This part turns with a camera lens's focus ring and drives a threaded ring along the axis. Heights are from its flat seat in the barrel.

- Barrel: 48 mm bore, 7.5 mm deep. A spring, 45.2 to 46.8 mm across, presses the part down from 7.45 mm with 15 N.
- Retaining ring: 45.3 mm bore, 7.5 to 11.5 mm high.
- Focus ring: 45 mm bore, 11.8 to 15.5 mm high. Three M2 screws with 90 degree points press inward at 13.5 mm, at 160, 245 and 330 degrees.
- Driven ring: aluminium, 15.5 mm long, left-hand trapezoidal thread, 42 mm, only 0.8 mm deep (40.4 mm at its roots), 14 mm lead, seven starts. Its rear face rises from 0 to 11.3 mm.
- Fixed 2 mm stop pin at 22.8 mm radius and 60.5 degrees (at infinity), 1.4 mm high; turn 290 degrees.
- Above 16 mm: room between 40.2 and 46 mm diameter, up to 19.5 mm.
- 3 N m against either stop; greased; 10,000 a year.

Brass C360 cuts cleanly and runs well against the aluminium thread. The sleeve is turned, its seven starts are cut one by one, and the stop arc is milled.

The journal is 47.95 mm across and the neck 44.95 mm, both 0.05 mm under their bores. At 19 mm high, the sleeve still holds 7.7 mm of the driven ring at full travel. The thread is 0.8 mm deep, which leaves a neck wall of about 1.4 mm.

An arc 2.5 mm wide and 1.8 mm deep in the rear face clears the pin's tip, and its ends are the two stops. There 3 N m is 132 N on a narrow contact, which may dent. The arc just breaks through the journal's rim, which I accept.

Each screw point sits in a matching 90 degree cone, 1.6 mm across, so the focus ring has no backlash. Three share the torque at 45 N each, on about 0.58 mm² of cone: 78 MPa.

The part in FreeCAD (millimetres):

```python
"""Drive sleeve. Its seat in the barrel is at z = 7, so z is the brief's height plus 7."""

import FreeCAD as App
import Part
from FreeCAD import Vector
from math import acos, cos, degrees, radians, sin, tan

PLAY = 0.05  # running fits, off the shaft
EDGE = 0.3
POINT_D = 0.5
SEAT_DEPTH = 0.8
STOP_AT = 60.5
STOP_R = 22.8
SCREW_D = 2
JOURNAL_D = 48
JOURNAL_FROM = 7
JOURNAL_TO = 14.5
SLEEVE_D, SLEEVE_END = 45, 26
HELIX_BORE = 40.6
HELIX_DEPTH = 0.8
HELIX_TIP = 0.77
HELIX_ANGLE = 30
LEAD, STARTS, FOCUS_TURN = 14, 7, 290
ARC_R, ARC_W, ARC_DEPTH = 22.9, 2.5, 1.8
FOCUS_SCREW_Z = 20.5
FOCUS_SCREWS = (160, 245, 330)


def apart(r1, r2, distance):
    """Angle between two points at radii r1 and r2 that lie a distance apart."""
    return degrees(acos((r1**2 + r2**2 - distance**2) / (2 * r1 * r2)))


FOCUS_SPRING_FROM = JOURNAL_TO - PLAY
FOCUS_SEAT_R = (SLEEVE_D - PLAY) / 2 - SEAT_DEPTH
ARC_LAG = apart(STOP_R, ARC_R, (ARC_W - SCREW_D) / 2)
ARC = (STOP_AT - FOCUS_TURN + ARC_LAG, STOP_AT - ARC_LAG)
SLEEVE = [
    (HELIX_BORE, JOURNAL_FROM), (JOURNAL_D - PLAY, JOURNAL_FROM), (JOURNAL_D - PLAY, FOCUS_SPRING_FROM),
    (SLEEVE_D - PLAY, FOCUS_SPRING_FROM), (SLEEVE_D - PLAY, SLEEVE_END), (HELIX_BORE, SLEEVE_END)]


def half_section(corners):
    """The sketch that a round piece is revolved from."""
    points = [Vector(d / 2, 0, z) for d, z in corners]
    return Part.makePolygon(points + points[:1])


def radial(angle, r, z):
    """A place on a ring, with its z pointing outward."""
    c, s = cos(radians(angle)), sin(radians(angle))
    return App.Placement(Vector(r * c, r * s, z), App.Rotation(Vector(0, 0, 1), Vector(c, s, 0)))


def arc_slot(r, ends, width, z):
    """What a cutter sweeps on an arc about the axis."""

    def at(radius, angle, along=0):
        c, s = cos(radians(angle)), sin(radians(angle))
        return Vector(radius * c - along * s, radius * s + along * c, z)

    start, end = ends
    middle = (start + end) / 2
    inner, outer = r - width / 2, r + width / 2
    arcs = [
        Part.Arc(at(inner, start), at(inner, middle), at(inner, end)),
        Part.Arc(at(inner, end), at(r, end, width / 2), at(outer, end)),
        Part.Arc(at(outer, end), at(outer, middle), at(outer, start)),
        Part.Arc(at(outer, start), at(r, start, -width / 2), at(inner, start)),
    ]
    return Part.Face(Part.Wire([arc.toShape() for arc in arcs]))


def helix_grooves(root_d, mouth_d, z_from, z_to, offset):
    """The turns of the helicoid's groove that cross a piece."""
    spread = HELIX_TIP / 2 + abs(mouth_d - root_d) / 2 * tan(radians(HELIX_ANGLE / 2))
    groove = half_section([(root_d, -HELIX_TIP / 2), (mouth_d, -spread), (mouth_d, spread), (root_d, HELIX_TIP / 2)])
    helix = Part.makeHelix(LEAD, LEAD, root_d / 2, 0, True)
    turn = Part.Wire(helix).makePipeShell([groove], True, True)
    pitch = LEAD // STARTS
    return [
        turn.translated(Vector(0, 0, k * pitch + offset))
        for k in range(int(z_from - LEAD) // pitch - 1, int(z_to) // pitch + 2)
    ]


sleeve = Part.Face(half_section(SLEEVE)).revolve(Vector(0, 0, 0), Vector(0, 0, 1), 360)
rims = [
    edge for edge in sleeve.Edges
    if isinstance(edge.Curve, Part.Circle) and round(edge.Curve.Center.z, 4) in (JOURNAL_FROM, SLEEVE_END)
]
sleeve = sleeve.makeChamfer(EDGE, rims)
sleeve = sleeve.cut(arc_slot(ARC_R, ARC, ARC_W, JOURNAL_FROM).extrude(Vector(0, 0, ARC_DEPTH)))
for turn in helix_grooves(HELIX_BORE + 2 * HELIX_DEPTH, HELIX_BORE - 0.2, JOURNAL_FROM, SLEEVE_END, LEAD / STARTS / 2):
    sleeve = sleeve.cut(turn)

inward = Vector(0, 0, -1)
seat = Part.makeCone(SCREW_D / 2, POINT_D / 2, (SCREW_D - POINT_D) / 2, Vector(0, 0, 0), inward)
seat = seat.fuse(Part.makeCylinder(POINT_D / 2, SCREW_D / 2, Vector(0, 0, 0), inward))
for angle in FOCUS_SCREWS:
    seat.Placement = radial(angle, FOCUS_SEAT_R + SCREW_D / 2, FOCUS_SCREW_Z)
    sleeve = sleeve.cut(seat)

result = sleeve
Part.show(result)
```
